Under the table of a blade machine, each stack lift hangs its drive plate from two posts, and we need 240 posts a year. The plate's upper face is the datum; the table's underside lies 388 mm above it. Both have an 11 mm hole on the post's axis, countersunk in the table, and both are 12 mm thick. A lift with its full stack weighs 1,360 N, shared by the two posts. On one post of each pair a proximity switch lies against the front face, 95 mm up. Its two M3 screws are 11 mm apart in a level line, and its sensing end is 19 mm beyond the nearer one. That end must stand 2 mm from a moving yoke, whose edge passes 27 mm from the post's axis. The cabinet is dry.

The post is a tie with a flat face for a switch, so I saw it from 25 mm square S235 bar, 388 mm long, and zinc it. Each end is tapped M10, 20 mm deep, and takes a screw through the 12 mm plate it meets.

The load is small: 680 N over 25² − 78 = 547 mm² at the thread is 1.2 MPa. The section is set by the thread, which keeps 7.5 mm of wall, and by the seat for the switch. Round bar would need a flat milled on it.

The nearer switch screw must sit 27 − 2 − 19 = 6 mm from the axis towards the yoke, and the other 5 mm on the far side. Both are M3, 8 mm deep, at 95 mm. I tap them in every post, although only half carry a switch, so that there is one part to stock.

CAD program (build123d, mm):

```python
"""Lift post."""

from functools import cache
from build123d import *

PITCH = {3: 0.5, 4: 0.7, 5: 0.8, 6: 1, 8: 1.25, 10: 1.5, 12: 1.75, 16: 2}
TABLE_Z = 840
TABLE_T = 12
UNDER_Z = TABLE_Z - TABLE_T
POST = 25
LIFT_PLATE_Z = 440
LIFT_HOME = (-1, 95)
SWITCH_HOLES = [(0, -4), (0, 7)]
WAYS = {"+z": ((1, 0, 0), (0, 0, 1)), "-z": ((1, 0, 0), (0, 0, -1)), "+x": ((0, 1, 0), (1, 0, 0)), "-x": ((0, -1, 0), (-1, 0, 0)), "+y": ((-1, 0, 0), (0, 1, 0)), "-y": ((1, 0, 0), (0, -1, 0))}
CUT = Mode.SUBTRACT
HANGING = (Align.CENTER, Align.CENTER, Align.MAX)


def at(way, level, point=(0, 0)):
    """A place on the face that looks that way at that level; point gives the other two coordinates, in the order x, y, z."""
    origin = list(point)
    origin.insert("xyz".index(way[1]), level)
    return Location(Plane(origin, *WAYS[way]))


def on(way, level, points=((0, 0),)):
    return [at(way, level, point) for point in points]


def under(frames, places):
    """The places, carried by one frame or by each of several."""
    return [frame * place for frame in (frames if isinstance(frames, list) else [frames]) for place in places]


def block(x, y, z, mode=Mode.ADD):
    """A box; each side is a span, or a size about the middle."""
    spans = [side if isinstance(side, tuple) else (-side / 2, side / 2) for side in (x, y, z)]
    with Locations(tuple(sum(span) / 2 for span in spans)):
        Box(*(abs(b - a) for a, b in spans), mode=mode)


def holes(places, d, depth):
    with Locations(*places):
        Cylinder(d / 2, depth, align=HANGING, mode=CUT)


def tapped(places, m, depth):
    """Blind threads; the core hole runs three pitches deeper."""
    holes(places, m, depth)
    holes(places, round(m - PITCH[m] + 0.01, 1), depth + 3 * PITCH[m])


POST_SWITCH = at("-y", -POST / 2, LIFT_HOME) * Rot(0, 0, -90)  # it faces the yoke's edge across 2


@cache
def make_lift_post():
    length = UNDER_Z - LIFT_PLATE_Z
    with BuildPart() as post:
        block(POST, POST, (0, length))
        tapped(on("+z", length) + on("-z", 0), 10, 20)
        tapped(under(POST_SWITCH, on("+z", 0, SWITCH_HOLES)), 3, 8)
    return post.part


result = make_lift_post()
```
